All of a robot's lines enter through a plate on the back of its base. Seen from behind, from the plate's centre, x right and y up:

- The box is 148 mm high and, with its draft, 294 mm wide at the foot and 289 mm at the top. It has a 256 × 114 mm mouth, a gasket and M5 threads at (±136, ±64) and (0, ±64).
- Power housing at (−53, 0): window 35 × 112, four M4 on 32 × 130.
- Encoder housing at (−108, 0): window 35 × 52, four M4 on 32 × 70.
- Signal socket of 29 mm at (2, −20), with two M3 at 13 mm right and up, and left and down, of its centre.
- Air union M16 at (−4, 30); grease inlet M10 at (108, 43).
- Battery cradle, 64 × 30 mm, at (80, −28), to be changed from outside.
- Opening of 40 × 30 mm at (56, 26), shut by a blanking plate on four M3, 54 × 34 mm apart.
- Two M4 pillars at (−24, −50) and (−24, 30) hold the cables inside.

Plugs are pulled by hand. Dust and splashes. 1,500 a year.

This is a flat panel full of openings, so one laser cut from DC01 sheet makes it, with the threads tapped in a jig and paint against rust. At 288 × 144 mm it stays 2 mm inside the box's edge above and below; at the sides the draft leaves from 3 mm near the foot to 0.5 mm near the top.

The sheet is 3 mm thick. That gives an M4 four turns of thread, enough for hand-pulled plugs, and the housings and the signal socket screw on from outside without nuts. It also keeps the panel flat on its gasket between the six M5.

The battery gets a window of 70 × 36 mm with four M3 threads for a hatch, so the pack comes out while the plate stays on. A second window, 40 × 30 mm, has threads for a blanking plate. The air and grease fittings pass through plain holes half a millimetre larger than their threads.

The power housing brings in 200 V, and paint and gasket part the plate from the earthed base. Painted all over, the plate would have no sure earth. So on its outer face a ring of 12 mm round the top right M5 hole is masked from the paint, for a toothed washer of 10 mm under that screw's head. The earth then runs through this screw's thread into the base, so it alone goes in dry, without the thread-locking compound that the others get; the washer's teeth keep it from working loose. Once it is tight, a dab of paint over head and ring keeps splashes off the bare steel, and cracks if the screw turns.

CAD program (CadQuery, mm):

```python
"""Connector plate."""

import cadquery as cq

CLEAR = {3: 3.4, 4: 4.5, 5: 5.5, 6: 6.6, 8: 9, 10: 11, 12: 13.5, 16: 18}


def corners(u, v, about=(0, 0)):
    return [(about[0] + a * u, about[1] + b * v) for a, b in ((1, 1), (-1, 1), (-1, -1), (1, -1))]


BOX_W = 292
BOX_H = 148
PANEL_T = 3
PANEL_SCREWS = corners(136, 64) + [(0, 64), (0, -64)]  # the first earths the plate: a ring of 12 round it is masked from the paint on the outer face
# bulkhead housings of the heavy-duty B series: at, holes, window
POWER, SIGNAL = ((-53, 0), 130, 112), ((-108, 0), 70, 52)  # sizes 24 B and 6 B
HOUSING_HOLES = 32
HOUSING_WINDOW = 35
USER_AT, USER_D, USER_SCREWS = (2, -20), 29, [(13, 13), (-13, -13)]  # shell size 20, 17 poles
AIR_AT, AIR_D = (-4, 30), 16
GREASE_AT, GREASE_D = (108, 43), 10
HATCH_SCREWS = [(37, -10), (37, -47), (123, -47), (123, 25)]
BATTERY_AT = (80, -28)
BATTERY = (64, 30, 18)
BLANK_AT = (56, 26)
BLANK_SCREWS = corners(27, 17, BLANK_AT)
CONNECTOR_SCREWS = [spot for at, holes, _ in (POWER, SIGNAL) for spot in corners(HOUSING_HOLES / 2, holes / 2, at)]
RELIEF_SCREWS = [(-24, -50), (-24, 30)]


def oblong(w, h, radius, about=(0, 0)):
    """A block of the panel's thickness with rounded corners."""
    return cq.Workplane("XY").center(*about).rect(w, h).extrude(PANEL_T).edges("|Z").fillet(radius)


windows = [*[oblong(HOUSING_WINDOW, window, 2, at) for at, _, window in (POWER, SIGNAL)],
           oblong(BATTERY[0] + 6, BATTERY[1] + 6, 3, BATTERY_AT), oblong(40, 30, 3, BLANK_AT)]

plate = oblong(BOX_W - 4, BOX_H - 4, 4)
for window in windows:
    plate = plate.cut(window)

result = (
    plate.faces(">Z").workplane(origin=(0, 0, PANEL_T))
    .pushPoints(PANEL_SCREWS).hole(CLEAR[5])
    .pushPoints(RELIEF_SCREWS).hole(CLEAR[4])
    .pushPoints([USER_AT]).hole(USER_D + 0.5)
    .pushPoints([AIR_AT]).hole(AIR_D + 0.5)
    .pushPoints([GREASE_AT]).hole(GREASE_D + 0.5)
    # tapped holes, at the thread's nominal diameter
    .pushPoints(HATCH_SCREWS + BLANK_SCREWS).hole(3)
    .pushPoints(CONNECTOR_SCREWS).hole(4)
    .pushPoints([(USER_AT[0] + u, USER_AT[1] + v) for u, v in USER_SCREWS]).hole(3)
)
```
